A 10-pole servo motor needs the iron of its stator, 80 mm long, built up from thin identical pieces.

The iron is held by its fit in an aluminium bore of 56 JS6, which must still grip at 105 °C. A rotor 28.1 across turns inside it, and the air-gap field peaks at about 0.9 T. There are twelve coils, one to a tooth, each with 72 turns of 0.566 mm wire in neat layers. They need about 24 mm² a side, plus 0.2 mm of insulation, so neighbouring coils almost touch.

Insulators at both ends locate by 1.5 mm pegs on each tooth's middle line, 26 from the axis. A 2 mm dowel in the bore reaches in to radius 27, 7.5° from a tooth's middle line. Plan for 30,000 motors a year.

Coils that almost touch leave a winding needle no lane, so the ring has to open. Behind each slot the yoke is sheared through. At eleven joints a relief leaves a web of 0.55 mm at the rim as a hinge; the twelfth is free and has a groove for the closing weld.

I stamp the sheets from 0.5 mm M400-50A, 160 to a stack. At nearly five million a year, a progressive die is the natural tool.

The outside is 56.1. Aluminium gains about 0.06 on steel when hot, which leaves 0.04 of the nominal fit. The bore of 29 gives the rotor 0.45 all round.

Teeth are 4 wide: a tooth gathers about 5 T mm from the gap, so it runs near 1.3 T before the coils add their share. Slots open 2 mm to the bore. Each tooth has a 1.6 hole for its peg, and a notch 2.2 wide takes the dowel.

CAD program (build123d, mm):

```python
"""Stator lamination."""

import math
from build123d import *

def polar(r, degrees):
    return r * math.cos(math.radians(degrees)), r * math.sin(math.radians(degrees))


BORE = 56
DOWEL_D = 2
SLOTS = 12
SHEET = 0.5
TEETH = [k * 360 / SLOTS for k in range(SLOTS)]
STATOR_D, STATOR_BORE = BORE + 0.1, 29  # a shrink fit, which stays tight when the motor is hot
STATOR_TURN = -7.5  # degrees that the stack is turned in the motor, which brings the dowel's notch to the top
TOOTH_W, TOOTH_ROOT, TOOTH_TIP, SLOT_BACK, SLOT_GAP, SLOT_R = 4, 15.5, 15.1, 24.4, 2, 0.3
HINGE_R, HINGE_RELIEF, SHEAR = 27.2, (1.8, 0.6), 0.02  # a relief slot leaves a web of 0.55 at the rim, just over one sheet's thickness
CLOSING_JOINT, WELD_GROOVE_R = 285, 1.1  # the one joint without a hinge
KEY_NOTCH_W, KEY_NOTCH_R = DOWEL_D + 0.2, 26.8
PEG_R = 26
PEG_HOLE = 1.6


def section(points, plane=Plane.XZ):
    """A closed polygon on a plane."""
    with BuildSketch(plane) as sketch:
        with BuildLine():
            Polyline(*points, close=True)
        make_face()
    return sketch.sketch


def slot_wall():
    """The wall of the slot that lies on +x, from one tooth's tip round to the next one's."""
    half = [(TOOTH_TIP, -SLOT_GAP / 2)] + [tuple(Vector(x, TOOTH_W / 2).rotate(Axis.Z, -180 / SLOTS))[:2] for x in (TOOTH_ROOT, SLOT_BACK)]
    return half + [(SLOT_BACK / math.cos(math.pi / SLOTS), 0)] + [(x, -y) for x, y in half[::-1]]


JOINTS = [turn + 180 / SLOTS for turn in TEETH]
HINGES = [turn for turn in JOINTS if turn != CLOSING_JOINT]

mouth = STATOR_BORE / 2 - 1
with BuildSketch() as slot:
    add(section([(mouth, -SLOT_GAP / 2), *slot_wall(), (mouth, SLOT_GAP / 2)], Plane.XY))
    fillet([v for v in slot.vertices() if v.X > TOOTH_TIP + 0.1 and abs(v.Y) > 0.1], SLOT_R)
with BuildPart() as lamination:
    with BuildSketch():
        Circle(STATOR_D / 2)
        Circle(STATOR_BORE / 2, mode=Mode.SUBTRACT)
        with PolarLocations(0, SLOTS, 180 / SLOTS):
            add(slot.sketch, mode=Mode.SUBTRACT)
        with PolarLocations(PEG_R, SLOTS):
            Circle(PEG_HOLE / 2, mode=Mode.SUBTRACT)  # for the stacking pins, then the insulators' pegs
        # behind each slot the yoke is sheared through, up to its hinge's relief
        with PolarLocations(HINGE_R, SLOTS, 180 / SLOTS):
            Rectangle(HINGE_R - SLOT_BACK, SHEAR, align=(Align.MAX, Align.CENTER), mode=Mode.SUBTRACT)
        with Locations(*[Location(polar(HINGE_R, turn), turn) for turn in HINGES]):
            SlotOverall(*HINGE_RELIEF, rotation=90, mode=Mode.SUBTRACT)
        with Locations(Location(polar(STATOR_D / 2, CLOSING_JOINT), CLOSING_JOINT)):
            Rectangle(STATOR_D / 2 - SLOT_BACK, SHEAR, align=(Align.MAX, Align.CENTER), mode=Mode.SUBTRACT)
            Circle(WELD_GROOVE_R, mode=Mode.SUBTRACT)
        with PolarLocations(KEY_NOTCH_R, 1, 90 - STATOR_TURN):
            Rectangle(3, KEY_NOTCH_W, align=(Align.MIN, Align.CENTER), mode=Mode.SUBTRACT)
    extrude(amount=SHEET)

result = lamination.part
```
